On a musician's foot controller, each pedal's tread comes up through a wooden deck. A cover plate frames it and clamps the deck to the pedal's housing. Datum: the housing's centre, y away from the player.

- The tread is 22 mm wide. At the plate it fills y −44 to +20.3 through its whole swing, and may not rub.
- Eight countersunk tapping screws, ST2.2 × 13 with 3.8 mm heads, sit at (±14.5, −44.5), (±15.5, −32.5), (±15.5, 34.5) and (±14.5, 42.5). They pass the 4 mm deck and need at least 5 mm in the housing.
- A 5 mm lamp at y 42 reaches 2.2 mm above the deck, and must be seen but not stepped on.
- Shoes slide over the plate.
- The housing below is 40 × 98 mm.

200 a year are wanted.

Shoes and the lamp settle the thickness. At 3 mm the lamp's tip stays 0.8 mm below the surface, and the screws keep 13 − 4 − 3 = 6 mm in the housing. The countersinks are wider than the screw heads: these are up to 1.1 mm high, with a straight rim above the cone, and in a 3.8 mm countersink they would stand up to 1.1 − (3.8 − 2.2) / 2 = 0.3 mm proud, where a sole can catch. Countersinks of 4.4 mm let them (4.4 − 3.8) / 2 = 0.3 mm deeper, so that they lie flush; that still leaves 0.55 mm between the front ones and the window.

The window is 23.5 × 66.5 mm, which leaves 0.75 mm at the tread's sides and hinge end, and at least 1.4 mm at its toe. That is enough for a printed part, and small enough to keep most grit out. Strips of 8.25 mm remain beside it for the screws.

The plate covers the housing's 40 × 98 mm, with 4 mm corners. It is printed flat in PETG, which is tough enough for shoes and needs no tool at this number. The lamp shows through a 6 mm hole, drawn as a keyhole with a 2.5 mm slot to the back edge.

The part in build123d (millimetres):

```python
"""Pedal plate."""

from build123d import *

PEDAL_W = 40
PEDAL_L = 98
PEDAL_PLATE_T = 3
PEDAL_SCREWS = [(side * x, y) for side in (-1, 1) for x, y in ((14.5, -44.5), (15.5, -32.5), (15.5, 34.5), (14.5, 42.5))]
PEDAL_SCREW_HOLE = 2.6
PEDAL_SCREW_SINK = 4.4  # wider than the 3.8 head, whose straight rim must lie flush too
HINGE_Y = -39.5
TREAD_W = 22
TREAD_L = 64
KNUCKLE_R = 4.5
TREAD_WINDOW = (TREAD_W + 1.5, TREAD_L + 2.5, HINGE_Y - KNUCKLE_R + TREAD_L / 2 + 0.5)  # wide, long, centre
PEDAL_LAMP_Y = 42
PEDAL_LAMP_HOLE = 6
KEYHOLE_W = 2.5
CUT = Mode.SUBTRACT

with BuildPart() as plate:
    with BuildSketch():
        RectangleRounded(PEDAL_W, PEDAL_L, 4)
        with Locations((0, TREAD_WINDOW[2])):
            RectangleRounded(*TREAD_WINDOW[:2], 0.5, mode=CUT)
        with Locations((0, PEDAL_LAMP_Y)):  # the lamp's keyhole
            Circle(PEDAL_LAMP_HOLE / 2, mode=CUT)
            Rectangle(KEYHOLE_W, PEDAL_L / 2 - PEDAL_LAMP_Y, align=(Align.CENTER, Align.MIN), mode=CUT)
    extrude(amount=PEDAL_PLATE_T)
    with Locations(*[(x, y, PEDAL_PLATE_T) for x, y in PEDAL_SCREWS]):
        CounterSinkHole(PEDAL_SCREW_HOLE / 2, PEDAL_SCREW_SINK / 2, PEDAL_PLATE_T, 90)

result = plate.part
```
